- Slides on a fixed level rod, closes the inner end of a hydraulic barrel and carries a walking leg's links on two side pins.
- Datum: where rod axis and pin axis cross. z outward along the rod, x up, y sideways.
- Rod 56 mm. Wiper 56 x 64 x 4/6, rod seal 56 x 64 x 6, guide bush 56 x 61 x 15.
- Barrel: end face at z = 25, nose 75.9 mm, thread M80 x 1.5 from 11 mm behind its end; O-ring 76 x 3.
- Pins: 24.05 mm, pressed in 21 mm deep, each with a retaining groove centred 14 mm inside the seat's mouth. Together they carry 30 kN vertically, which acts up to 12 mm outside their seats, and the cylinder's thrust of up to 21 kN along the rod, which in the walking stance acts up to 32 mm outside.
- Links' inner faces at y = ±58. The rod's root comes to z = -28.
- Stroke sensor: M12 x 1 nose and 6 mm rod, parallel to z at x = -34, y = 46.
- Hose: M12 x 1.5, from below. Oil at 160 bar.
- Mud and rain; six a year.

The pins decide the material. Each puts 15 kN into a seat of 24 x 21 mm, 30 MPa on average, but the load sits up to 12 mm outside and pries. The peak at the mouth is about 30 x (1 + 6 x 22.5 / 21) = 223 MPa, and it comes back with every step. The cylinder's thrust adds 10.5 kN a pin along the rod, 21 MPa on average and 21 x (1 + 6 x 42.5 / 21) = 276 MPa at the mouth. Even if both peaks fell on one spot, they would make 499 MPa. I take 42CrMo4, quenched and tempered, which in this size yields at 550 MPa.

The bore is turned in line: wiper groove, seal groove, bush seat, oil chamber, then O-ring bore and barrel thread. The outside is milled to 115 x 90 mm, 71 mm long, with 10 mm corners, so it comes out of 140 mm bar and leaves 0.5 mm to each link.

An M6 dog-point screw from above enters each pin's groove. Its hole is threaded only in the lower half and opened to 6.6 mm above. The sensor gets its thread in the outer face and a 9 mm hole right through for its rod. The port enters the chamber from below, and an M5 screw beside it locks the barrel.

The part in build123d (millimetres):

```python
"""Reach head. The origin is on the rod's axis in the inner face, so the pins' axis, the brief's datum, is at z = 22; z points outward and x up."""

from typing import NamedTuple
from build123d import *

UP = (0, 0, 1)
DOWN = (0, 0, -1)
RIGHT = (1, 0, 0)
LEFT = (-1, 0, 0)
BOTH = (-1, 1)
COARSE = {3: 0.5, 4: 0.7, 5: 0.8, 6: 1, 8: 1.25, 10: 1.5, 12: 1.75, 20: 2.5}
CLEARANCE = {3: 3.4, 4: 4.5, 5: 5.5, 6: 6.6, 8: 9, 10: 11, 12: 13.5}
FINE = 1.5  # pitch of the hose port (ISO 9974) and of the barrel's thread
SMALL_PORT = 12


class Bore(NamedTuple):
    """A drilled hole. d is its finished size (a thread's core), depth its full-size length, sink its countersink."""
    at: tuple
    along: tuple
    d: float
    depth: float
    tap: float = 0
    pitch: float = 0
    thread: float = 0
    reamed: bool = False
    flat: bool = False
    sink: float = 0


class Round(NamedTuple):
    """A turned piece about Z. Profiles are (diameter, z) from the bottom up; grooves are (diameter, from, to)."""
    outside: tuple
    inside: tuple = ()
    grooves: tuple = ()
    grooves_in: tuple = ()
    bores: tuple = ()


def tapped(at, along, size, thread, pitch=0):
    pitch = pitch or COARSE[size]
    return Bore(at, along, round(size - pitch + 0.001, 1), thread + 3 * pitch, size, pitch, thread)


def tapped_through(at, along, size, wall, pitch=0):
    return tapped(at, along, size, wall + 2 * (pitch or COARSE[size]), pitch)


def rectangle(length, width, radius=0, x=0, y=0):
    return tuple((x + i * length / 2, y + j * width / 2, radius) for i, j in ((-1, -1), (1, -1), (1, 1), (-1, 1)))


SIDE_PLAY = 0.5
BUSH_FLANGE = 1.5
FORK_IN = 75
INNER_FACE = FORK_IN - SIDE_PLAY - BUSH_FLANGE  # outer faces of the links next to the head
SHORT_T = 15
TRUNNION_D = 24
REACH_EAR = INNER_FACE - SHORT_T - SIDE_PLAY
REACH_SOCKET = 22
KEEPER = 6
KEEPER_L = 16
KEEPER_BACK = 8
REACH_ROD = 56
REACH_OD = 80
WIPER_FROM, WIPER_W, SEAL_FROM, SEAL_W, GUIDE_FROM, GUIDE_L, FLOOR, MOUTH = 2, 4, 10, 6, 18, 15, 47, 71  # along the bore from the inner face, where the wiper sits
LIP_STEP = 5
THROAT_STEP = 0.3
SEAL_STEP = 8
GUIDE_STEP = 5
CHAMBER_STEP = 6
NOSE_STEP = 4
ORING_DEPTH = 2.4
ORING_W = 4
NOSE_L = 8
RELIEF_W = 3.15
PORT_AT = FLOOR - 7
LOCK_AT = MOUTH - 6.5
LOCK_SCREW = 5
REACH_HEAD_AT = 22


def barrel_seat(od):
    """The socket for a barrel's end: nose bore and thread, and O-ring groove and thread relief."""
    nose = od - NOSE_STEP
    return (((nose, FLOOR), (nose, FLOOR + NOSE_L), (od, FLOOR + NOSE_L), (od, MOUTH)),
            ((nose + 2 * ORING_DEPTH, FLOOR + 1, FLOOR + 1 + ORING_W), (od + 1, FLOOR + NOSE_L, FLOOR + NOSE_L + RELIEF_W)))


def gland(outside, rod, od, bores=()):
    """Wiper behind a lip, rod seal, guide bush, oil chamber and barrel socket."""
    seat, grooves = barrel_seat(od)
    inside = ((rod + THROAT_STEP, 0), (rod + THROAT_STEP, GUIDE_FROM), (rod + GUIDE_STEP, GUIDE_FROM), (rod + GUIDE_STEP, GUIDE_FROM + GUIDE_L),
              (rod + CHAMBER_STEP, GUIDE_FROM + GUIDE_L), (rod + CHAMBER_STEP, FLOOR), *seat)
    seals = ((rod + LIP_STEP, 0, WIPER_FROM), (rod + SEAL_STEP, WIPER_FROM, WIPER_FROM + WIPER_W), (rod + SEAL_STEP, SEAL_FROM, SEAL_FROM + SEAL_W))
    return Round(outside, inside, grooves_in=(*seals, *grooves), bores=bores)


def lock_hole(x, od):
    return tapped_through((x, 0, LOCK_AT), LEFT if x > 0 else RIGHT, LOCK_SCREW, abs(x) - od / 2)


POT_NOSE = 12
POT_NOSE_L = 10
POT_ROD = 6
REACH_POT = (-34, 46)
REACH_HEAD_BAR = 140
REACH_HEAD_BOTTOM = -46
REACH_HEAD_TOP = 44
REACH_HEAD_OUTLINE = rectangle(REACH_HEAD_TOP - REACH_HEAD_BOTTOM, 2 * REACH_EAR, 10, (REACH_HEAD_TOP + REACH_HEAD_BOTTOM) / 2)


def head_bores(ear, socket, at, pot):
    return (*(Bore((0, s * ear, at), (0, -s, 0), TRUNNION_D, socket, reamed=True, flat=True) for s in BOTH),
            tapped((*pot, MOUTH), DOWN, POT_NOSE, POT_NOSE_L + 2, 1), Bore((*pot, MOUTH), DOWN, POT_ROD + 3, MOUTH + 1))


REACH_KEEPERS = [(REACH_HEAD_TOP, s * (REACH_EAR - REACH_SOCKET + KEEPER_BACK), REACH_HEAD_AT) for s in BOTH]  # from above
REACH_KEEPER_DEPTH = REACH_HEAD_TOP - TRUNNION_D / 2
REACH_HEAD = gland(((REACH_HEAD_BAR, 0), (REACH_HEAD_BAR, MOUTH)), REACH_ROD, REACH_OD,
                   (*head_bores(REACH_EAR, REACH_SOCKET, REACH_HEAD_AT, REACH_POT), tapped((REACH_HEAD_BOTTOM, 0, PORT_AT), RIGHT, SMALL_PORT, 19, FINE),
                    lock_hole(REACH_HEAD_BOTTOM, REACH_OD),
                    *(b for at in REACH_KEEPERS for b in (tapped_through(at, LEFT, KEEPER, REACH_KEEPER_DEPTH), Bore(at, LEFT, CLEARANCE[KEEPER], REACH_KEEPER_DEPTH - KEEPER_L)))))


def drill(bores):
    """Sinks the holes into the part that is being built; a twist drill leaves its point."""
    for b in bores:
        steps = [(b.tap / 2, -1), (b.tap / 2, b.thread), (b.d / 2, b.thread)] if b.tap else [(b.d / 2, -1)]
        if b.sink:
            steps = [(b.sink / 2 + 1, -1), (b.d / 2, (b.sink - b.d) / 2)]
        tip = b.depth + (0 if b.flat else 0.3 * b.d)
        plane = Plane(origin=b.at, z_dir=b.along)
        with BuildSketch(Plane(origin=b.at, x_dir=plane.x_dir, z_dir=-plane.y_dir)) as half:
            Polygon((0, -1), *steps, (b.d / 2, b.depth), (0, tip), align=None)
        revolve(half.sketch, Axis(b.at, b.along), mode=Mode.SUBTRACT)


def outline(corners, plane=Plane.XY):
    """A polygon; a third number rounds that corner."""
    with BuildSketch(plane) as sketch:
        Polygon(*(c[:2] for c in corners), align=None)
        for x, y, radius in (c for c in corners if len(c) > 2 and c[2]):
            fillet(sketch.vertices().sort_by_distance((x, y, 0))[0], radius)
    return sketch.sketch


def half_section(outside, inside=(), grooves=(), grooves_in=()):
    """The section of a round piece, beside the Z axis."""
    with BuildSketch(Plane.XZ) as sketch:
        for profile, mode in ((outside, Mode.ADD), (inside, Mode.SUBTRACT)):
            if profile:
                Polygon(*dict.fromkeys([(0, profile[0][1]), *((d / 2, z) for d, z in profile), (0, profile[-1][1])]), align=None, mode=mode)
        for bands, width in ((grooves, 100), (grooves_in, None)):
            for d, z0, z1 in bands:
                with Locations((d / 2 if width else 0, z0)):
                    Rectangle(width or d / 2, z1 - z0, align=Align.MIN, mode=Mode.SUBTRACT)
    return sketch.sketch


piece = REACH_HEAD
corners = REACH_HEAD_OUTLINE

with BuildPart() as part:
    extrude(outline(corners), MOUTH, dir=UP)
    revolve(half_section(*piece[:4]), Axis.Z, mode=Mode.INTERSECT)
    drill(piece.bores)

result = part.part
```
